The handset of a toy has five alike push buttons, four of them marked with arrows, which makes 500,000 a year. Design one.

Heights are from the inside of the handset's face, positive outward. The face is 1.5 mm thick with a round hole of 11.5 mm, and the next hole is 16 mm away. Under the hole's centre stands a tact switch. Its plunger, 3.4 mm across, has its top at -1.8, moves 0.25 mm and clicks at 1.6 N; the switch's body begins at -2.6.

Behind the face, two ribs leave a slot 2.7 mm wide between them, from 7 to 9 mm off the hole's centre and 2.2 deep. Use them to keep the arrow straight: seen from the front, the slot lies 45° clockwise from the way that the arrow points.

The button drops in from behind before the board goes on. It must not come out of the front, and a child's fingertip should find it without looking.

A fingertip should feel the button, so it stands 1.5 mm above the face, slightly domed and with a rounded edge. The cap is 11 mm across at its top and 11.1 mm at the flange, which leaves at least 0.2 mm all round in the hole.

It is moulded in ABS as a hollow cap with walls of 1.2 to 1.5 mm. A stem 2.4 mm across in the middle rests on the plunger and carries the press straight down. A solid stem would be 2.5 mm thick where it meets the 1.5 mm wall of the top, and over about 0.9 mm (60% of the wall) a sink mark shows in the middle of the cap. So the stem is a cross of two ribs, 2.4 mm wide and 0.6 mm thick at the top, which makes 0.85 mm from corner to corner where they cross.

A flange 13.2 mm across and 1.2 thick lies behind the face and keeps the button in. At rest it is 0.4 mm below the face, so it never preloads the switch. Pressed by 0.25 mm, it still clears the switch's body.

From the flange a key 2.4 mm wide reaches out to 8.6 mm, between the two ribs. With 0.3 mm of play it holds the arrow straight without binding. The gate is on the flange, out of sight.

The program draws no arrow. It is printed on four of every five caps after moulding and, seen from the front, points 45° anticlockwise from the key.

The part in CadQuery (millimetres):

```python
"""Button. A hollow cap with a keyed flange behind the face and a stem on the tact switch; z = 0 is the inside of the face."""

import math
import cadquery as cq

WALL = 1.5
DRAFT = 0.6
BLOCK_BAY = (13.5, 26.0, 28.9, 19.6)  # one 9 V block, IEC 6LR61
BAY_WALL = 1.2
BOARD_T = 1.6
HALF_T = 15
FACE_IN = HALF_T - WALL
BUTTON_D = 11
BUTTON_TOP = 16.5
BUTTON_PLAY = 0.4
FLANGE_T = 1.2
KEY_W = 2.4
KEY_R = 8.6
TACT_H = 4.3
SENDER_Z = BLOCK_BAY[3] + BAY_WALL - HALF_T


def tan(degrees):
    return math.tan(math.radians(degrees))


def pad(w, l, at, z0, z1, draft=DRAFT):
    """A rectangular pad or pocket from z0 to z1: w by l at z1, and wider toward z0 by its draft."""
    way, more = math.copysign(1, z1 - z0), abs(z1 - z0) * tan(draft)
    base = cq.Plane(origin=(at[0], at[1], z0), xDir=(1, 0, 0), normal=(0, -way, 0))
    return cq.Workplane(base).wedge(
        w + 2 * more, abs(z1 - z0), l + 2 * more, more, more, w + more, l + more, centered=(True, False, True)
    )


r, top, stem = BUTTON_D / 2, BUTTON_TOP - FACE_IN, SENDER_Z + BOARD_T + TACT_H - FACE_IN
foot = -BUTTON_PLAY - FLANGE_T
dome_r = (r**2 + 0.4**2) / (2 * 0.4)
dome_mid = (r / 2, top - dome_r + math.sqrt(dome_r**2 - (r / 2) ** 2))

result = (
    cq.Workplane("XZ")
    .polyline([(0, top), (0, top - 1.5), (1.25, top - 1.5), (r - 1.2, top - 1.7), (r - 1.1, foot), (r + 1.1, foot),
               (r + 1.1, -BUTTON_PLAY), (r + 0.05, -BUTTON_PLAY), (r, top - 0.4)])
    .threePointArc(dome_mid, (0, top))
    .close()
    .revolve(360, (0, 0, 0), (0, 1, 0))
    .edges(cq.selectors.NearestToPointSelector((0, 0, top - 0.4)))
    .fillet(0.6)
    .union(pad(KEY_R - r, KEY_W, ((KEY_R + r) / 2, 0), foot, -BUTTON_PLAY))
)
# the stem, a cross of two ribs that draft makes 0.6 thick at the top, so that no sink mark shows
for w, l in ((2.4, 0.53), (0.53, 2.4)):
    result = result.union(pad(w, l, (0, 0), top - 1.4, stem))
```
